- Top frame of a sealed electrics bay; its screwed lid closes on it.
- Datum: the bay's centre, at the top of its walls.
- Walls: 2 mm aluminium, 238 × 368 mm inside, welded to this part all round.
- Lid: 3 mm thick, on a 3 mm foam gasket squeezed to 2 mm, held by M4 × 10 screws. Lid and gasket copy this part's outline, but stay whole above the M6 screws, which are turned with the lid off.
- Units are lowered in through the full opening.
- Two M6 screws with 10 mm heads must pass straight down outside the walls, at ±115 mm across, 202 mm toward the rear.
- Room sideways: ±150 mm.
- Sealing: IP65, under spray.
- Quantity: 60 a year.

The 2 mm walls are too thin to take screws or press evenly on foam, so the rim supplies both thread and sealing face. It is laser-cut from 5 mm 5052, which welds well to the aluminium walls.

The opening matches the walls' inside, 238 × 368 mm, so nothing narrows the way in. The frame is 14 mm wide and measures 266 × 396 mm outside.

Twelve M4 threads stand outside the walls, on a 255 × 385 mm rectangle. A leak along a screw therefore ends outside the bay. They are at most 128 mm apart, to keep the lid down on the foam between them. The screw passes 3 mm of lid and 2 mm of gasket, which leaves 5 mm for the thread: the rim's full thickness.

Two 14 mm round notches in the rear edge let the M6 heads and their key pass.

The model, in build123d:

```python
"""Bay rim."""

from build123d import *

def corners(a, b, centre=(0, 0)):
    return [(centre[0] + i * a / 2, centre[1] + j * b / 2) for i, j in ((1, 1), (-1, 1), (-1, -1), (1, -1))]


BEAM_Y = (-460, 214, 607)
BEAM_HOLE, BEAM_WAY = 7, (-1, -1, 1)  # each M6 screw goes into a cross beam below, 7 mm ahead of its middle (-1) or behind it (1)
TRAY_SCREW_X = 115
BAY = (238, 368, 125)
BAY_Y = 412
BAY_T = 2
BAY_RIM = 14
BAY_RIM_T = 5


def discs(points, d, plane=Plane.XY):
    with BuildSketch(plane) as sketch:
        with Locations(*points):
            Circle(d / 2)
    return sketch.sketch


def pad(w, h, radius, plane=Plane.XY, points=((0, 0),)):
    with BuildSketch(plane) as sketch:
        with Locations(*points):
            RectangleRounded(w, h, radius) if radius else Rectangle(w, h)
    return sketch.sketch


def level(z):
    return Plane.XY.offset(z)


def drill(plane, points, d, depth):
    extrude(discs(points, d, plane), -depth, mode=Mode.SUBTRACT)


TRAY_SCREWS = [(s * TRAY_SCREW_X, y + way * BEAM_HOLE) for s in (1, -1) for y, way in zip(BEAM_Y[1:], BEAM_WAY[1:])]
BAY_SCREW_SPAN = [size + BAY_RIM + 3 for size in BAY[:2]]
BAY_SCREWS = [p for a, b in ((1, 1), (1 / 3, 1), (1, 1 / 3)) for p in corners(a * BAY_SCREW_SPAN[0], b * BAY_SCREW_SPAN[1])]


def bay_plate(thickness, holes, is_open):
    """Rim, gasket and lid share their outline; the screws stand outside the walls."""
    extrude(pad(BAY[0] + 2 * BAY_RIM, BAY[1] + 2 * BAY_RIM, 5), thickness)
    drill(level(thickness), BAY_SCREWS, holes, thickness)
    if is_open:
        extrude(pad(*BAY[:2], BAY_T), thickness, mode=Mode.SUBTRACT)


with BuildPart() as rim:
    bay_plate(BAY_RIM_T, 4, True)
    drill(level(BAY_RIM_T), [(x, y - BAY_Y) for x, y in TRAY_SCREWS if y > BAY_Y], 14, BAY_RIM_T)  # notches let the two M6 screws pass

result = rim.part
```
